A toothed steel sector is held 30 mm behind an aluminium ring, face to face, by two of these, one at each tip of the open ring. Both neighbours are 20 mm wide at the tips, with round ends, and have 10 mm seats there on a common centre: right through the ring, and 4 mm deep in the sector. An M6 screw passes from behind the sector through the whole stack. The drive pinion pushes on the sector with up to 160 N, which puts about 175 N across one spacer, in either direction. The sector must stay concentric with the ring for its teeth to mesh. It is a therapy robot for dry rooms, and twenty pieces a year are wanted.

These two pieces alone locate the sector, so position matters more than strength. I turn them from 6061-T6 bar, 20 mm across, flush with the tips; that gives the widest shoulder the neighbours can use.

Each end has a 9.97 mm spigot, 3 mm long, in the 10 mm seat. The 0.03 mm of play keeps the sector centred without a press fit, and 3 mm stays clear of the bottom of the 4 mm seat. The spigots also take the 175 N if the joint should slip, so the screw isn't loaded sideways.

The length between shoulders is the required 30 mm. A 6.6 mm hole runs through for the M6 screw, which clamps the shoulders shut. Both ends are alike, so the piece can't be fitted the wrong way round.

The model, in build123d:

```python
"""Rear spacer."""

from build123d import *

CLEAR = {2.5: 2.9, 3: 3.4, 4: 4.5, 5: 5.5, 6: 6.6, 8: 9}
REAR_SPACER_D = 20
REAR_SPACER_L = 30
SPIGOT_D = 10
SPIGOT_L = 3
SPIGOT_PLAY = 0.03


def bore(places, d, depth):
    """Round holes from each place down its own -z."""
    with Locations(*places):
        Cylinder(d / 2, depth, align=(Align.CENTER, Align.CENTER, Align.MAX), mode=Mode.SUBTRACT)


def turned(profile):
    """The half section (radius, z) of a round piece."""
    with BuildSketch(Plane.XZ) as section:
        with BuildLine():
            Polyline(*profile, close=True)
        make_face()
    return section.sketch


def spacer_profile(d, length):
    r, c = (SPIGOT_D - SPIGOT_PLAY) / 2, 0.3
    half = [(0, -SPIGOT_L), (r - c, -SPIGOT_L), (r, c - SPIGOT_L), (r, 0), (d / 2 - c, 0), (d / 2, c)]
    return half + [(x, length - z) for x, z in reversed(half)]


REAR_SPACER = spacer_profile(REAR_SPACER_D, REAR_SPACER_L)

with BuildPart() as spacer:
    revolve(turned(REAR_SPACER), Axis.Z)
    bore([Pos(0, 0, REAR_SPACER_L + SPIGOT_L)], CLEAR[6], REAR_SPACER_L + 2 * SPIGOT_L)

result = spacer.part
```
